The middle shelf of a welding cart holds 10 kg of wire, clamps and a helmet in a dry, dusty workshop; it must take 150 N without a lasting set, and small things must not roll off any side. It joins an upright panel behind it and a rail on each side, all by M6 bolts on one level with washers up to 24 mm across; those inside the shelf at the panel's bolts are 12 mm. Measured forward from the panel's front face, the bolts through the panel's two side lips (291 mm apart inside) are at 11.5 mm, and those through the rails (inner faces 290 mm apart) are at 275.3 and 311.3 mm; 20,000 shelves are needed a year, at low cost.

Loose goods call for an edge all round, and the same edges can be the beams and the joints. The shelf is therefore one blank of 1.5 mm DC01, pierced, folded up on four sides and powder coated.

It is 290 mm wide, so the rails lie flat on its side lips and the panel's lips pass outside with 0.5 mm a side. The length of 365 mm carries it 54 mm past the front bolts.

The lips are 24 mm high. With 75 N at the middle of the 264 mm between bolts, each side sees 75 x 264 / 4 = 4,950 Nmm. The lip alone has 144 mm3, so the stress is 34 MPa, against at least 140 at yield.

The 7 mm holes sit 15 mm up. A 24 mm washer then ends 3 mm above the underside, just where the fold ends. A round relief of 1 mm radius separates the folds at each corner, and the lip ends flare to close the gap again.

The model, in OpenSCAD:

```openscad
/*
Middle tray. x runs rearward from the front lip's outer face and z up from the underside; the panel's front face is at x = 365.8.
BASE_Z, MID_Z, PANEL_X and RAIL_X are places on the whole cart.
*/

$fn = 96;

SIDES = [-1, 1];
SHEET = 1.5;  // every inside bend radius is one thickness
CORNER_R = 2;
RELIEF_R = 1;  // a round relief where two folds meet
CORNER_CLOSE = 2;  // the lips flare to close the corner again
BOLT_HOLE = 7;  // clearance for M6, with room for the powder coat
TRAY_W = 290;  // over the side lips, on which the rails lie flat
BASE_Z = 108;
MID_L = 365;
MID_LIP = 24;
MID_Z = 449;
MID_BOLT_UP = 15;
PANEL_X = 427;
PANEL_BOLT_IN = 13;
MID_GAP = 0.8;  // between the panel and the tray's rear lip
RAIL_LEAN = 13.5;
RAIL_X = 52;  // the middle of the foot's pair of bolts
RAIL_UP = 22;
BOLT_PAIR = 36;

MID_X = PANEL_X - SHEET - MID_GAP - MID_L;
RAIL_RISE = MID_Z + MID_BOLT_UP - BASE_Z - RAIL_UP;
RAIL_BOLT_X = RAIL_X + RAIL_RISE * tan(RAIL_LEAN) - MID_X;
MID_BOLTS = [for (s = SIDES) [RAIL_BOLT_X + s * BOLT_PAIR / 2, MID_BOLT_UP]];
PANEL_BOLT = [PANEL_X - PANEL_BOLT_IN - MID_X, MID_BOLT_UP];

eps = 0.01;

function arc(centre, r, from, to) =
    let (n = ceil(abs(to - from) * $fn / 360))
    [for (i = [0:n])
        let (a = from + (to - from) * i / n)
        centre + r * [cos(a), sin(a)]];

// A folded lip on the edge from start to end of a sheet that lies to its left; height is taken over the sheet.
module lip(start, end, height, t = SHEET) {
    edge = end - start;
    length = norm(edge);
    flare = atan(CORNER_CLOSE / (height - 3 * t));
    corner_in = CORNER_R / tan((90 - flare) / 2) - CORNER_CLOSE;

    translate([start.x, start.y, 0])
    rotate(atan2(edge.y, edge.x)) {
        // bend, run a little into the floor and the leg
        rotate([90, 0, 90])
        linear_extrude(length)
        polygon([
            [eps, 0],
            each arc([0, 2 * t], 2 * t, 270, 180),
            [-2 * t, 2 * t + eps],
            [-t, 2 * t + eps],
            each arc([0, 2 * t], t, 180, 270),
            [eps, t]
        ]);

        // leg
        translate([0, -t, 0])
        rotate([90, 0, 0])
        linear_extrude(t)
        polygon([
            [0, 2 * t],
            [length, 2 * t],
            [length, 3 * t],
            each arc([length - corner_in, height - CORNER_R], CORNER_R, -flare, 90),
            each arc([corner_in, height - CORNER_R], CORNER_R, 90, 180 + flare),
            [0, 3 * t]
        ]);
    }
}

function corners(length, width, t = SHEET) =
    let (front = 2 * t, rear = length - 2 * t, half = width / 2 - 2 * t)
    [[front, -half], [rear, -half], [rear, half], [front, half]];

// A tray's flat floor with relieved corners.
module floor(length, width, t = SHEET, relief = RELIEF_R) {
    linear_extrude(t)
    difference() {
        polygon(corners(length, width, t));
        for (p = corners(length, width, t))
            translate(p) circle(relief);
    }
}

// The floor's left, rear, right and front edge, between the reliefs.
function edges(length, width, t = SHEET, relief = RELIEF_R) =
    let (points = corners(length, width, t))
    [for (i = [0:3])
        let (
            a = points[i],
            b = points[(i + 1) % 4],
            inset = (b - a) / norm(b - a) * relief
        )
        [a + inset, b - inset]];

module tray() {
    floor(MID_L, TRAY_W);
    for (edge = edges(MID_L, TRAY_W))
        lip(edge[0], edge[1], MID_LIP);
}

module bolt_holes() {
    for (p = [each MID_BOLTS, PANEL_BOLT])
        translate([p.x, 0, p.y])
        rotate([90, 0, 0])
        cylinder(h = 2 * TRAY_W, d = BOLT_HOLE, center = true);
}

difference() {
    tray();
    bolt_holes();
}
```
